- Job: the frame and suction plate of a flexible pool vacuum head; 60,000 a year.
- Datum: floor below the centre; x along the head, y to the rear, z up.
- Wheels: eight, 32 mm diameter, hubs 16.4 mm long, on 6 mm axles at x ±45.5 and ±136.5, y ±76.5, z 16.
- Ballast: a 12 x 20 x 92 mm bar along y at each of those four x positions. Each has a welded PP cover, 16.0 x 95.4 mm inside its 1.6 mm rim, resting at z 30.5.
- Handle: ears 32 mm apart on an 8.6 mm pin at y -31, z 39.5; 200 N.
- Hose: 38 mm cuff, 25 mm overlap, 10 m³/h.
- Bristles: 36 stapled tufts, in 3 mm holes 7 mm deep at the two ends.
- Each end must rise 15 mm under 10 N; 3 mm grit must pass below.
- Chlorinated water and sun.

One piece must bend along x and carry a hard pull at its middle. PP does both, welds to the covers and suits injection moulding. It must be a UV-stabilised copolymer: plain PP turns brittle in the sun, and the thin bays would crack as they bend.

The plate is 2.5 mm thick in the middle, but 1.1 mm inside a 1.5 mm border in the two outer bays. There, 15 mm of lift takes about 3 N of bending force. Its underside is 5.5 mm above the floor.

Pairs of 4 mm walls flank the ballast, carry its covers and run on as wheel forks. Kerbs and ledges leave 1.3 mm grooves for the covers' 1.6 mm side walls, so both faces melt.

The pivot bore is 8.9 mm, with 3.55 mm of wall round it: about 0.9 MPa under 200 N. A tie rib takes push to the channel walls. The port tapers from 38.5 to 37.8 mm over 30 mm, so the cuff tightens as it goes on.

Slides form the cross holes. The pedestal and brush steps are cored from below to limit sinking. The tuft holes, some of them tilted, are drilled afterwards.

CAD program (FreeCAD, mm):

```python
"""Body."""

import FreeCAD as App
import Part
from FreeCAD import Vector
from math import cos, radians, sin, tan

DRAFT, RIB_DRAFT = 1, 0.5  # degrees
EDGE_R, LIP_R, ROOT_R = 1.2, 0.8, 1
LENGTH, WIDTH = 356, 107
FLOOR_GAP, PLATE = 5.5, 2.5
DECK = FLOOR_GAP + PLATE
FLEX, FLEX_RAMP = 1.5, 45  # the plate is thinner in the outer bays, in which it bends
PANEL_WIDTH, PANEL_DEPTH, PANEL_MARGIN, PANEL_SLOPE = 82, 0.4, 1.5, 60  # sunk into it, inside a border
WEB, WEB_R = 1.2, 13
CHANNEL_PITCH = 91
WALL, WALL_PITCH, WALL_TOP = 4, 25, 30.5
FORK_WIDTH = WALL_PITCH + WALL
FORK_REACH, FORK_LEAN, FORK_R = 87, 2, 9
PAD, PAD_HEIGHT, PAD_PITCH, PAD_TOP = 2.2, 2, 10, 25  # small ribs that centre the wheels
RIB, RIB_PITCH, RIB_TOP, RIB_R = 3.2, 22.5, 27, 13
EJECTOR_D, EJECTOR_PITCH, EJECTOR_RISE = 2.6, 36, 0.2  # flat pads on their crests
END_WALL, END_R = 4, 11
STEP, STEP_TOP, STEP_R, STEP_EDGE = 10, 18, 4, 2
CORING_X, CORING_Y, CORING_DEPTH = 5.5, 4.2, 10.2  # between the tufts
TUFTS = 9
TUFT_PITCH = 10.5
UPPER_ROW_Z, LOWER_ROW_Z, LOWER_ROW_TILT = 15, 8.5, 15
TUFT_HOLE = 3
TUFT_DEPTH = 7
PORT_Y, PORT_TOP = 11.5, 47
PORT_TIP_D, PORT_FOOT_D, PORT_WALL, PORT_FLARE = 37.8, 38.7, 3, 1.5  # 38.5 where the braces stop the cuff
INLET_D, INLET_DEPTH = 36, 2  # bell mouth
BRACE, BRACE_TOP, BRACE_X, BRACE_Y, BRACE_R = 3, 17, 12, 35.5, 4
PIVOT_Y, PIVOT_Z = -31, 39.5
PEDESTAL_WIDTH, PEDESTAL_FRONT, PEDESTAL_EDGE = 32, -49.5, 2
PEDESTAL_R, PEDESTAL_REAR, PEDESTAL_WALL = 8, -22, 3  # hollow from below
PEDESTAL_ROOF = PIVOT_Z - PEDESTAL_R  # the pivot's bore has as much wall below as above
PEDESTAL_CROWN = (2, 162)  # start and sweep of its round top
TIE, TIE_TOP = 3.2, 25  # the rib under the pivot, which carries the pole's push to the channel walls
WHEEL_D = 32
AXLE_Y, AXLE_Z = 76.5, WHEEL_D / 2
AXLE_HOLE = 6.3
BOX_LENGTH, BOX_WIDTH, BOX_R = 99, 19.6, 2
BOX_WALL = 1.6
KERB, KERB_LEAD, KERB_FLARE, SHEAR, FLASH_GAP = 2.5, 0.6, 5, 0.3, 0.5  # SHEAR: interference of the shear joint on each wall
WEIGHT_WIDTH = 12
WEIGHT_LENGTH = 92
WEIGHT_PLAY = 0.3  # at each side in the kerb, and twice that on top
YOKE_WIDTH = 45
PIVOT_HOLE = 8.9


def tuft_places(tilt, z):
    """Mouths of one row of tuft holes at both ends, with z pointing out of the hole."""
    return [App.Placement(Vector(), App.Rotation(Vector(0, 0, 1), turn))
            * App.Placement(Vector(LENGTH / 2, (i - (TUFTS - 1) / 2) * TUFT_PITCH, z),
                            App.Rotation(Vector(0, 1, 0), 90 + tilt))
            for turn in (0, 180) for i in range(TUFTS)]


UPPER_TUFTS, LOWER_TUFTS = tuft_places(0, UPPER_ROW_Z), tuft_places(LOWER_ROW_TILT, LOWER_ROW_Z)
CHANNELS = [(i - 1.5) * CHANNEL_PITCH for i in range(4)]
WALLS = [x + side * WALL_PITCH / 2 for x in CHANNELS for side in (-1, 1)]
RIBS = [side * CHANNEL_PITCH + way * RIB_PITCH / 2 for side in (-1, 1) for way in (-1, 1)]
WHEELS = [(x, y, AXLE_Z) for y in (-AXLE_Y, AXLE_Y) for x in CHANNELS]
BOX_HEIGHT = WALL_TOP - DECK - FLASH_GAP
MOUTH = BOX_WIDTH - 2 * BOX_WALL - 2 * BOX_HEIGHT * tan(radians(RIB_DRAFT))  # inside the cover's rim
MOUTH_LENGTH = BOX_LENGTH - BOX_WIDTH + MOUTH


def copies(part, places, turn=0):
    """The part at each of the places, turned about z."""
    return [part.rotated(Vector(0, 0, 0), Vector(0, 0, 1), turn).translated(Vector(*place)) for place in places]


def edges_where(part, test):
    """The edges of the part whose centres pass the test."""
    return [e for e in part.Edges if test(e.CenterOfMass)]


def top_edges(part):
    """The edges of the part's top face."""
    return max(part.Faces, key=lambda f: f.CenterOfMass.z).Edges


def block(length, width, height, taper=0):
    """A block centred on the z axis that rises from the origin, or sinks with a negative height, and narrows."""
    x, y, rise = length / 2, width / 2, abs(height)
    inset = rise * tan(radians(taper))
    part = Part.makeWedge(-x, 0, -y, inset - y, inset - x, x, rise, y, y - inset, x - inset)
    return part.rotated(Vector(0, 0, 0), Vector(1, 0, 0), 90 if height > 0 else -90)


def prism(plane, points, reach):
    """A prism with its section in the plane, reaching equally far to both sides."""
    if plane == "XZ":
        section, way = [Vector(x, -reach, z) for x, z in points], Vector(0, 2 * reach, 0)
    else:
        section, way = [Vector(-reach, y, z) for y, z in points], Vector(2 * reach, 0, 0)
    return Part.Face(Part.makePolygon(section + section[:1])).extrude(way)


def wedge(plane, thick, angle):
    """A long upright block with its section in the plane, thick at the foot and with draft on both sides."""
    half, lean = thick / 2, PORT_TOP * tan(radians(angle))
    top = FLOOR_GAP + PORT_TOP
    return prism(plane, [(-half, FLOOR_GAP), (half, FLOOR_GAP), (half - lean, top), (lean - half, top)], LENGTH / 2)


def round_sides(part, radius):
    """The part with the edges of its two sides rounded, except at the foot."""
    faces = sorted(part.Faces, key=lambda f: f.CenterOfMass.x)
    return part.makeFillet(radius, [e for f in (faces[0], faces[-1]) for e in f.Edges
                                    if e.CenterOfMass.z > FLOOR_GAP + 0.01])


def fin(thick, reach, top, corner, lean=1, edge=EDGE_R):
    """An upright wall along y with draft, round top corners and a rounded crest."""
    wall = prism("YZ", [(-reach, FLOOR_GAP), (reach, FLOOR_GAP), (reach - lean, top), (lean - reach, top)], thick)
    wall = wall.makeFillet(corner, edges_where(wall, lambda c: abs(c.x) < 0.01 and c.z > top - 0.01))
    return round_sides(wall.common(wedge("XZ", thick, RIB_DRAFT)), edge)


def pedestal(inset=0):
    """The handle's pedestal, or with an inset the room inside it."""
    start, sweep = PEDESTAL_CROWN
    radius = PEDESTAL_R - inset
    crown = [Vector(-PEDESTAL_WIDTH, PIVOT_Y + radius * cos(radians(a)), PIVOT_Z + radius * sin(radians(a)))
             for a in (start, start + sweep / 2, start + sweep)]
    flanks = Part.makePolygon([crown[2],
                               Vector(-PEDESTAL_WIDTH, PEDESTAL_FRONT + inset, FLOOR_GAP),
                               Vector(-PEDESTAL_WIDTH, PEDESTAL_REAR - inset, FLOOR_GAP),
                               crown[0]])
    outline = Part.Wire([Part.Arc(*crown).toShape()] + flanks.Edges)
    part = Part.Face(outline).extrude(Vector(2 * PEDESTAL_WIDTH, 0, 0))
    return round_sides(part.common(wedge("XZ", PEDESTAL_WIDTH - 2 * inset, DRAFT)), LIP_R if inset else PEDESTAL_EDGE)


tuft_holes = True

# webs that blend the plate into the forks
body = block(LENGTH - STEP, WIDTH, WEB)
body = body.fuse(copies(block(FORK_WIDTH - 1, 2 * AXLE_Y, WEB), [(x, 0, 0) for x in CHANNELS])).removeSplitter()
body = body.makeFillet(WEB_R, edges_where(body, lambda c: abs(c.z - WEB / 2) < 0.1
                                          and abs(abs(c.y) - WIDTH / 2) < 0.1 and abs(c.x) < CHANNELS[-1]))
body = body.cut(copies(block(WALL_PITCH - WALL + 1, 2 * AXLE_Y - WIDTH, WEB), [(x, y, 0) for x, y, _ in WHEELS]))
body = body.removeSplitter()
body = body.makeFillet(LIP_R, top_edges(body)).translated(Vector(0, 0, FLOOR_GAP))

# plate, thinned in the outer bays
bay, ramp = (CHANNEL_PITCH - FORK_WIDTH) / 2, (PLATE - FLEX) / tan(radians(FLEX_RAMP))
trough = prism("XZ", [(-bay, DECK), (bay, DECK), (bay - ramp, FLOOR_GAP + FLEX), (ramp - bay, FLOOR_GAP + FLEX)], WIDTH)
plate = block(LENGTH - STEP, WIDTH, PLATE).translated(Vector(0, 0, FLOOR_GAP))
plate = plate.cut(copies(trough, [(side * CHANNEL_PITCH, 0, 0) for side in (-1, 1)]))
plate = plate.makeFillet(LIP_R, edges_where(plate, lambda c: abs(abs(c.y) - WIDTH / 2) < 0.1
                                            and c.z > FLOOR_GAP + FLEX - 0.1))
body = body.fuse(plate).removeSplitter()

# sunk panels between steps, walls and ribs; the channels and the middle bay keep their full thickness
uprights = sorted([(x - t / 2, x + t / 2) for t, places in ((2 * STEP, (-LENGTH / 2, LENGTH / 2)), (WALL, WALLS), (RIB, RIBS))
                   for x in places])
panels = []
for (_, left), (right, _) in zip(uprights, uprights[1:]):
    x = (left + right) / 2
    if x not in (0, *CHANNELS):
        panel = block(right - left - 2 * PANEL_MARGIN, PANEL_WIDTH, -PANEL_DEPTH, PANEL_SLOPE)
        panels.append(panel.translated(Vector(x, 0, FLOOR_GAP + FLEX if abs(x) < CHANNELS[-1] else DECK)))
body = body.cut(panels)

# kerbs that locate the weights and take the covers' welds
flare = (KERB + 1) * tan(radians(KERB_FLARE))
weight_room = block(WEIGHT_WIDTH + 2 * WEIGHT_PLAY + 2 * flare, WEIGHT_LENGTH + 2 * WEIGHT_PLAY + 2 * flare,
                    -(KERB + 1), KERB_FLARE).translated(Vector(0, 0, KERB + 1))
half_x, half_y, corner_r = (MOUTH + SHEAR) / 2, MOUTH_LENGTH / 2 + SHEAR, (BOX_R + SHEAR) / 2
lean = KERB * tan(radians(RIB_DRAFT))
core_x, core_y = half_x - corner_r, half_y - corner_r
corner = Part.makeCone(corner_r, corner_r - lean, KERB, Vector(0, 0, 0), Vector(0, 0, 1), 90)
kerb = prism("XZ", [(-half_x, 0), (half_x, 0), (half_x - lean, KERB), (lean - half_x, KERB)], core_y)
kerb = kerb.fuse(
    [prism("YZ", [(-half_y, 0), (half_y, 0), (half_y - lean, KERB), (lean - half_y, KERB)], core_x)]
    + copies(corner, [(core_x, core_y, 0)])
    + copies(corner, [(-core_x, core_y, 0)], 90)
    + copies(corner, [(-core_x, -core_y, 0)], 180)
    + copies(corner, [(core_x, -core_y, 0)], 270)
).removeSplitter()
kerb = kerb.makeChamfer(KERB_LEAD, top_edges(kerb)).cut(weight_room)
parts = copies(kerb, [(x, 0, DECK) for x in CHANNELS])

# ledges at the foot of the channel walls, which lead the covers in and hold their sides against the kerbs
face, back, land = (MOUTH - SHEAR) / 2 + BOX_WALL, WALL_PITCH / 2, KERB - KERB_LEAD
ledge = prism("XZ", [(face, 0), (back, 0), (back, land + back - face), (face + land * tan(radians(RIB_DRAFT)), land)],
              MOUTH_LENGTH / 2).translated(Vector(0, 0, DECK))

# channel walls, which run on as the wheel forks, and their pads
face = (WALL_PITCH - WALL) / 2 - PAD_HEIGHT
pad = prism("XZ", [(face, FLOOR_GAP), (WALL_PITCH / 2, FLOOR_GAP), (WALL_PITCH / 2, PAD_TOP + PAD_HEIGHT),
                   (face + PAD_TOP * tan(radians(RIB_DRAFT)), PAD_TOP - PAD_HEIGHT)], PAD)
pad = pad.common(wedge("YZ", PAD, RIB_DRAFT))
wall = fin(WALL, FORK_REACH, WALL_TOP, FORK_R, FORK_LEAN).translated(Vector(WALL_PITCH / 2, 0, 0))
wall = wall.fuse([ledge] + copies(pad, [(0, y + way * PAD_PITCH / 2, 0) for y in (-AXLE_Y, AXLE_Y) for way in (-1, 1)]))
places = [(x, 0, 0) for x in CHANNELS]
parts += copies(wall, places) + copies(wall, places, 180)

# ribs, brush steps and end walls
ejector = Part.makeCylinder(EJECTOR_D / 2, 2 * EDGE_R)
rib = fin(RIB, WIDTH / 2 - 2, RIB_TOP, RIB_R)
rib = rib.fuse(copies(ejector, [(0, i * EJECTOR_PITCH, RIB_TOP + EJECTOR_RISE - 2 * EDGE_R) for i in (-1, 0, 1)]))
body = body.fuse(copies(rib, [(x, 0, 0) for x in RIBS]))
body = body.makeFillet(ROOT_R, edges_where(body, lambda c: abs(c.z - FLOOR_GAP - FLEX) < 0.01
                                           and any(abs(c.x - x) < RIB / 2 for x in RIBS)))
step = fin(STEP - 0.2, WIDTH / 2 + 0.5, STEP_TOP, STEP_R, edge=STEP_EDGE)
end = step.translated(Vector((LENGTH - STEP - 0.2) / 2, 0, 0)).fuse(
    fin(END_WALL, WIDTH / 2, RIB_TOP, END_R).translated(Vector((LENGTH - END_WALL) / 2, 0, 0)))
parts += copies(end, [(0, 0, 0)]) + copies(end, [(0, 0, 0)], 180)

# hose port and its braces
foot = PORT_FOOT_D / 2 + PORT_FLARE
port = Part.makeCone(foot, PORT_FOOT_D / 2, PORT_FLARE, Vector(0, PORT_Y, DECK))
port = port.fuse(Part.makeCone(PORT_FOOT_D / 2, PORT_TIP_D / 2, PORT_TOP - DECK - PORT_FLARE,
                               Vector(0, PORT_Y, DECK + PORT_FLARE)))
port = port.makeFillet(LIP_R, top_edges(port))
port = port.rotated(Vector(0, PORT_Y, 0), Vector(0, 0, 1), 53)  # the seam runs down into a brace
body = body.fuse(
    [port]
    + copies(fin(BRACE, (CHANNEL_PITCH - WALL_PITCH) / 2 + 1, BRACE_TOP, 1.5, lean=0.2), [(0, BRACE_Y, 0)], 90)
    + copies(fin(BRACE, (WIDTH / 2 - 1 - PORT_Y) / 2, BRACE_TOP - 0.5, BRACE_R),
             [(side * BRACE_X, (PORT_Y + WIDTH / 2 - 1) / 2, 0) for side in (-1, 1)])
)
inlet = Part.makeCone(INLET_D / 2, PORT_FOOT_D / 2 - PORT_WALL, INLET_DEPTH, Vector(0, PORT_Y, FLOOR_GAP))
inlet = inlet.fuse(Part.makeCone(PORT_FOOT_D / 2 - PORT_WALL, PORT_TIP_D / 2 - PORT_WALL,
                                 PORT_TOP - FLOOR_GAP - INLET_DEPTH, Vector(0, PORT_Y, FLOOR_GAP + INLET_DEPTH)))
body = body.cut(inlet)

# pedestal, blended into the plate and tied to the channel walls; the tie runs on through its hollow
body = body.fuse(pedestal())
body = body.makeFillet(ROOT_R, edges_where(body, lambda c: abs(c.z - DECK) < 0.01 and abs(c.x) < PEDESTAL_WIDTH / 2
                                           and PEDESTAL_FRONT < c.y < PEDESTAL_REAR))
body = body.fuse(copies(fin(TIE, (CHANNEL_PITCH - WALL_PITCH) / 2 + 1, TIE_TOP, 1.5, lean=0.2), [(0, PIVOT_Y, 0)], 90))
hollow = pedestal(PEDESTAL_WALL)
hollow = hollow.cut(block(LENGTH, LENGTH, PORT_TOP).translated(Vector(0, 0, PEDESTAL_ROOF)))
hollow = hollow.cut(block(PEDESTAL_WIDTH, TIE, -PIVOT_Z, RIB_DRAFT).translated(Vector(0, PIVOT_Y, PIVOT_Z)))
body = body.cut(hollow)

body = body.fuse(parts)

# coring of the steps from below
holes = copies(block(CORING_X, CORING_Y, CORING_DEPTH, RIB_DRAFT),
               [(side * (LENGTH - STEP) / 2, (i - TUFTS / 2) * TUFT_PITCH, FLOOR_GAP)
                for side in (-1, 1) for i in range(TUFTS + 1)])

# holes for axles, pivot pin and tufts
holes += [Part.makeCylinder(AXLE_HOLE / 2, LENGTH, Vector(-LENGTH / 2, y, AXLE_Z), Vector(1, 0, 0))
          for y in (-AXLE_Y, AXLE_Y)]
holes.append(Part.makeCylinder(PIVOT_HOLE / 2, YOKE_WIDTH, Vector(-YOKE_WIDTH / 2, PIVOT_Y, PIVOT_Z), Vector(1, 0, 0)))
if tuft_holes:
    holes += [Part.makeCylinder(TUFT_HOLE / 2, 2 * TUFT_DEPTH, place.multVec(Vector(0, 0, -TUFT_DEPTH)),
                                place.Rotation.multVec(Vector(0, 0, 1)))
              for place in UPPER_TUFTS + LOWER_TUFTS]

result = body.cut(holes).removeSplitter()
Part.show(result)
```
